- Gearbox body inside a toy robot's dart-firing forearm, in a round space about 61 mm across at the motor-side wall and 56.5 mm at the cover.
- Datum: cam axis, inner face of the motor-side wall. A cover closes it at 14 mm, with two 2.6 mm screws at -17.3, 0 and 8, -17.3; its seats take the pins' ends up to 15.45 mm.
- Output gear: 27.7 mm over its teeth, 11.0 to 13.5 mm up, with a 6.6 mm acetal journal through the wall.
- Pins, 2 mm, 15.5 to 16.5 mm long: -4.15, 15.50; 5.88, 14.94; 13.61, 8.52. Their 15.7 mm gears start 7.5, 4.5 and 1.5 mm up.
- Motor below the wall: shaft at 19.38, 0.29; can 15 mm in x by 20 in y, 6 mm front boss.
- Five springs, 4.6 mm inside, press at -1.8 mm, on a 9 mm radius at 36° and every 72°; 4.4 N each at most.
- Stand-offs with pilots for 2.6 mm screws, whose heads are 4.9 mm across, end at -1.8 mm: radius 21.8 at 150°, 19.5 at 240°, 23.8 at 316°.
- 100,000 a year.

This wall does two jobs: it is the gearbox's floor and the seat of the five firing springs, together 22 N at most. I make it 1.8 mm thick, so its underside meets springs and stand-offs at the same level. Five tapered spigots, 5 mm long, keep the springs in place.

The only shaft running in it is an acetal journal, so ABS will do; the bore is 6.75 mm. Pins sit 1.1 mm deep, and posts lift the gears to their levels. The posts are 3.9 mm thick, because a gear's teeth pass them with 10.05 - 7.83 - 1.98 = 0.24 mm to spare, draft included.

Three flat ears with 2.8 mm holes reach the stand-offs from inside the round space. At 316° the screw's head needs 2.45 mm from its axis. With the outline's corner at 12, -14.5 the straight wall would stand at 2.46 mm, and the head would rub. I put that corner at 11, -14.5: the wall then stands at 2.75 mm, and the head clears it by 0.3 mm. The output gear keeps more than 3.5 mm to spare there, and the cover can stay as it is, though its edge then overhangs that wall by up to 0.4 mm. A shallow collar under the wall holds the motor's front end. The walls follow the gears closely, and everything draws along the shafts.

CAD program (build123d, mm):

```python
"""Launcher gear case."""

import math
from itertools import accumulate
from build123d import *

PLAY = 0.2
CORE_DRAFT = 0.55
SCREW_HOLE = 2.8
PILOT = 2.1
BOSS_D = 5.2
TOWER_FLOOR = 1.8
SHOULDER_Z = 278
AXLE_D = 3
BALL_X = 82
ELBOW = (110, 11, 248)
PITCH = 19.5
SPLAY = 8
BARRELS = 5
BARREL_R = 9
SPRING_SPIGOT = 5
BARREL_TURN = 36
LAUNCHER_POSTS = [(150, 21.8), (240, 19.5), (316, 23.8)]
MODULE = 0.5
ARM_MODULE = 0.8
PINION_TEETH = 10
MESH_PLAY = 0.05
GEAR_WIDE = 2.5
GEAR_GAP = 0.5
GEAR_START = 1.5
GEAR_PIN_D = 2
CASE_WALL = 1.4
CASE_FLOOR = 1.8
FOOT_TRAIN = [(30, MODULE, 0), (30, MODULE, 0), (26, MODULE, 0), (26, MODULE, 0)]  # 61:1
ARM_TRAIN = [(30, ARM_MODULE, -113), (48, MODULE, -48), (40, MODULE, -117), (30, MODULE, -161), (30, MODULE, 106)]  # 518:1
LAUNCHER_TRAIN = [(54, MODULE, 105), (30, MODULE, -3.2), (30, MODULE, -39.7), (30, MODULE, -55)]  # 146:1
CASE_SEAT = 1.1
SLIM_POST_D = 3.9  # a post that the teeth of a 30-tooth gear pass
CASE_EAR = (-15, -48)
GEAR_POST_D = {"foot": SLIM_POST_D, "arm": 4.4, "launcher": SLIM_POST_D}
ARM_CASE_HIGH, SHAFT_GEAR_WIDE, GEAR_48_WIDE, SHAFT_HUB_D = 22, 7, 3.5, 6.6
IDLER_LONG = 13
IDLERS_APART = 8.46
IDLERS_FROM_LUG = 93
FOOT_CASE_EARS, FOOT_CASE_SCREWS, CASE_HIGH = [(28, 11.4), (28, -11.4)], [(13, 11.2), (13, -11.2)], 14
HOME_FREE = 7
JOURNAL_BORE = SHAFT_HUB_D + 0.15  # for the launcher's moulded journals
SWITCH_SIZE = (12.8, 6.5, 5.8)
SIDE = Plane.YZ
TOP = Plane.XY


def slope(degrees):
    return math.tan(math.radians(degrees))


def polar(r, degrees, u=0.0, v=0.0):
    return u + r * math.cos(math.radians(degrees)), v + r * math.sin(math.radians(degrees))


def box(u0, u1, v0, v1, r=0):
    return [(u0, v0, r), (u1, v0, r), (u1, v1, r), (u0, v1, r)]


def corners(points):
    """Each corner of an outline, the ways into and out of it, how far it bends, and its radius."""
    at = [Vector(p[0], p[1]) for p in points]
    ways = [(b - a).normalized() for a, b in zip(at, at[1:] + at[:1])]
    return [(at[k], ways[k - 1], ways[k], math.atan2(ways[k - 1].cross(ways[k]).Z, ways[k - 1].dot(ways[k])), (*p, 0)[2]) for k, p in enumerate(points)]


def grown(points, by):
    """The outline moved outward all round."""
    turn, out = math.copysign(1, sum(c[3] for c in corners(points))), []
    for at, come, go, bend, r in corners(points):
        at += Vector((come + go).Y, -(come + go).X).normalized() * (turn * by / math.cos(bend / 2))
        out.append((at.X, at.Y, r and max(r + by * math.copysign(1, bend * turn), 0.15)))
    return out


def outline(points, height=0.0):
    """A closed wire through corners (u, v, radius)."""
    ends, edges = [], []
    for at, come, go, bend, r in corners(points):
        at, reach = at + Vector(0, 0, height), r * math.tan(abs(bend) / 2)
        ends.append((at - come * reach, r and at + (go - come).normalized() * (r / math.cos(bend / 2) - r), at + go * reach, r))
    for (a, middle, b, r), following in zip(ends, ends[1:] + ends[:1]):
        edges += [Edge.make_three_point_arc(a, middle, b)] if r else []
        edges.append(Edge.make_line(b, following[0]))
    return Wire(edges)


def slab(plane, points, root, tip, draft=1.0):
    """An outline raised from height root to tip; it narrows by the draft on the way."""
    if not draft:
        return Solid.extrude(Face(outline(points, root)), (0, 0, tip - root)).moved(plane.location)
    return Solid.make_loft([outline(points, root), outline(grown(points, -abs(tip - root) * slope(draft)), tip)], True).moved(plane.location)


def turned(plane, profile, at=(0, 0), inset=0.0, arc=(37, 397)):
    """A profile (radius, height, corner radius) revolved about the plane's normal through at."""
    profile = [(q[0] if p[0] else 0, *q[1:]) for p, q in zip(profile, grown(profile, -inset))]
    return Solid.revolve(Face(outline(profile)).moved(Rot(90, 0, 0)), arc[1] - arc[0], Axis.Z).moved(plane.location * Pos(*at) * Rot(0, 0, arc[0]))


def post(plane, at, d, tip, root, draft=0.6):
    """A boss, peg or hole of diameter d at its tip, which widens toward its root."""
    return turned(plane, [(0, tip), (d / 2, tip), (d / 2 + abs(root - tip) * slope(draft), root), (0, root)], at)


def bore(plane, at, d, start, end):
    return post(plane, at, d, start, end, 0)


def pilot_hole(plane, at, mouth, bottom):
    way = math.copysign(1, bottom - mouth)
    return turned(plane, [(0, mouth - way), (PILOT / 2 + 0.3, mouth - way), (PILOT / 2 + 0.3, mouth), (PILOT / 2, mouth + way * 0.4),
                          (PILOT / 2 - abs(bottom - mouth) * slope(CORE_DRAFT), bottom), (0, bottom)], at)


def cored_pilot(at, mouth, foot):
    """A pilot hole in the top of a tall boss, which is cored from below as well."""
    return [pilot_hole(TOP, at, mouth, mouth - 8), post(TOP, at, 2.4, mouth - 9.2, foot - 1)]


def pin_seat(plane, at, d, floor, mouth, relief=0.0, grip=3):
    """A blind hole that grips a pin at its floor, and opens from there."""
    seat = floor + math.copysign(grip, mouth - floor)
    step = [(d / 2 + relief, seat + math.copysign(relief, mouth - floor))] if relief else []
    return turned(plane, [(0, floor), (d / 2, floor), (d / 2, seat), *step, (d / 2 + relief + abs(mouth - seat) * slope(CORE_DRAFT), mouth), (0, mouth)], at)


BALL_AT = Vector(BALL_X, 0, SHOULDER_Z)


def forearm_place(side):
    return Pos(side * ELBOW[0], *ELBOW[1:]) * Rot(-PITCH, 0, 0) * Rot(0, -side * SPLAY, 0)


ROOT = (forearm_place(1).inverse() * Pos(BALL_AT)).position
ARM_SEAM = math.degrees(math.atan2(-ROOT.Y, -ROOT.X))  # this and the next three lines only help to place the idlers of the arm's gear case
UPPER_ARM_PLACE = forearm_place(1) * Rot(0, 0, ARM_SEAM)
LUG_UP = Vector(1, 0, 0).cross(Plane(UPPER_ARM_PLACE).y_dir).normalized()
LUG_WAY = math.degrees(math.atan2(LUG_UP.Z, LUG_UP.Y))
BARREL_SPOTS = [polar(BARREL_R, BARREL_TURN + 360 / BARRELS * k) for k in range(BARRELS)]


def train_shafts(train):
    """Where a train's shafts stand, from its output at the origin back to the motor."""
    return list(accumulate(train, lambda at, stage: polar(stage[1] * (stage[0] + PINION_TEETH) / 2 + MESH_PLAY, stage[2], *at), initial=(0, 0)))


def wheel_wide(train, k):
    return (SHAFT_GEAR_WIDE, GEAR_48_WIDE)[k] if train is ARM_TRAIN and k < 2 else GEAR_WIDE


def train_level(train, k):
    """Height of the wheel on shaft k over the case's floor."""
    return GEAR_START + sum(wheel_wide(train, below) + GEAR_GAP for below in range(k + 1, len(train)))


def gear_top(train, k):
    """Height at which the pinion on shaft k ends."""
    return train_level(train, k - 1) + wheel_wide(train, k - 1) + GEAR_GAP * (train[k - 1][1] == MODULE)


IDLER_REACH = ARM_MODULE * (ARM_TRAIN[0][0] + PINION_TEETH) / 2 + MESH_PLAY
IDLER_WAYS = [LUG_WAY + IDLERS_FROM_LUG + s * math.degrees(math.asin(IDLERS_APART / 2 / IDLER_REACH)) for s in (-1, 1)]
IDLERS = [(polar(IDLER_REACH, way), level) for way, level in zip(IDLER_WAYS, (ARM_CASE_HIGH - GEAR_GAP - IDLER_LONG, GEAR_GAP))]
CASES = {  # train, inside outline, height, screws, the motor's turn, output bore
    "foot": (FOOT_TRAIN, box(-8.4, 48.6, -8.4, 8.4, 8.2), CASE_HIGH, FOOT_CASE_SCREWS, 0, AXLE_D + 0.1),
    "arm": (ARM_TRAIN, [(13.4, 12.4, 12.6), (-17.5, 16.6, 5.6), (-22.4, 2.5, 6), (-19.7, -16, 30), (-20.8, -48.8, 8.3), (4, -48.8, 12), (15.2, -30, 11)], ARM_CASE_HIGH,
            [(-23.8, -7), (10.8, 13.2), (-4, -51.6)], -90, SHAFT_HUB_D + PLAY),
    "launcher": (LAUNCHER_TRAIN, [(-14.5, -14.5, 14.2), (11, -14.5, 12), (26.6, -8, 6), (24.2, 9.6, 14), (12.3, 23.3, 14), (-14.5, 25.6, 10)], CASE_HIGH, [(-17.3, 0), (8, -17.3)], -90, JOURNAL_BORE)}  # its second corner keeps the wall 0.3 off the screw head at 316 degrees
HOME_SWITCH_AT = (0, -HOME_FREE - 1 - SWITCH_SIZE[1])
SWITCH_PEGS = [(HOME_SWITCH_AT[0] + s * 3.25, HOME_SWITCH_AT[1] + 1.5) for s in (1, -1)]  # only the arm's gear case has them
SWITCH_PEG_D = 1.85


def motor_outline(grow):
    with BuildSketch() as can:
        Circle(10 + grow)
        Rectangle(30, 15 + 2 * grow, mode=Mode.INTERSECT)
    return can.face()


def gear_posts(name):
    """For each gear that runs on a pin: where it stands, and the heights between which it runs."""
    train = CASES[name][0]
    posts = [(at, train_level(train, k), gear_top(train, k)) for k, at in enumerate(train_shafts(train)[1:-1], 1)]
    return posts + [(at, level, level + IDLER_LONG) for at, level in IDLERS if name == "arm"]


name = "launcher"

train, inside, high, screws, motor_turn, output = CASES[name]
shafts, sleeve = train_shafts(train), 3 if name == "launcher" else 8
tubes = screws + FOOT_CASE_EARS * (name == "foot")
motor = Pos(*shafts[-1], -CASE_FLOOR) * Rot(0, 0, motor_turn)
posts = [(at, low, SLIM_POST_D if at == shafts[-3] else GEAR_POST_D[name]) for at, low, _ in gear_posts(name)]
with BuildPart() as case:
    add([slab(TOP, grown(inside, CASE_WALL + 0.1), -CASE_FLOOR, high, CORE_DRAFT), *(post(TOP, at, BOSS_D + 0.2, high, -CASE_FLOOR, CORE_DRAFT) for at in tubes)])
    add(slab(TOP, box(-11.4, 11.4, -8.9, 8.9, 6.5), 1.5, -sleeve, 0.6).moved(motor))
    if name == "arm":
        ear = slab(TOP, box(CASE_EAR[0], CASE_EAR[0] + TOWER_FLOOR + 0.15, CASE_EAR[1] - 4, CASE_EAR[1] + 4), -1, -CASE_FLOOR - 8.5, CORE_DRAFT)
        add([ear, *(post(TOP, at, SWITCH_PEG_D, -CASE_FLOOR - 4, -1) for at in SWITCH_PEGS)])
        add(slab(SIDE, box(CASE_EAR[1] - SCREW_HOLE / 2, CASE_EAR[1] + SCREW_HOLE / 2, -CASE_FLOOR - 12, -CASE_FLOOR - 5 + SCREW_HOLE / 2, 1.3), CASE_EAR[0] - 1, CASE_EAR[0] + 3, 0), mode=Mode.SUBTRACT)
    if name == "launcher":
        add([slab(TOP.rotated((0, 0, a)), box(13, r + 3.4, -3.4, 3.4, 3), -CASE_FLOOR, 0, 0) for a, r in LAUNCHER_POSTS])
        add([post(TOP, at, 2, -CASE_FLOOR - SPRING_SPIGOT, -1, 12) for at in BARREL_SPOTS])
    with BuildPart(mode=Mode.SUBTRACT):
        room = slab(TOP, grown(inside, -0.1), 0, high + 1, -CORE_DRAFT)
        add(room.fillet(CASE_WALL / 2, room.faces().sort_by(Axis.Z)[0].edges()))
        add([post(TOP, at, d, low - 0.15, -1, CORE_DRAFT) for at, low, d in posts], mode=Mode.SUBTRACT)
    pocket = Solid.make_loft([motor_outline(0.05 + down * slope(CORE_DRAFT)).outer_wire().moved(Pos(0, 0, -down)) for down in (0, 10)], True)
    add([pocket.moved(motor), bore(TOP, shafts[-1], 6.1, -3, 1), bore(TOP, (0, 0), output, -3, 1),
         *(pin_seat(TOP, at, GEAR_PIN_D, -CASE_SEAT, high, 0.12 * (d > SLIM_POST_D), min(3, low + 0.3)) for at, low, d in posts), *(hole for at in screws for hole in cored_pilot(at, high, -CASE_FLOOR)),
         *(post(TOP, at, SCREW_HOLE - 0.05, -CASE_FLOOR - 0.1, high + 1, CORE_DRAFT) for at in tubes[len(screws):]),
         *(bore(TOP, polar(r, a), SCREW_HOLE, -3, 1) for a, r in LAUNCHER_POSTS if name == "launcher")], mode=Mode.SUBTRACT)

result = case.part
```
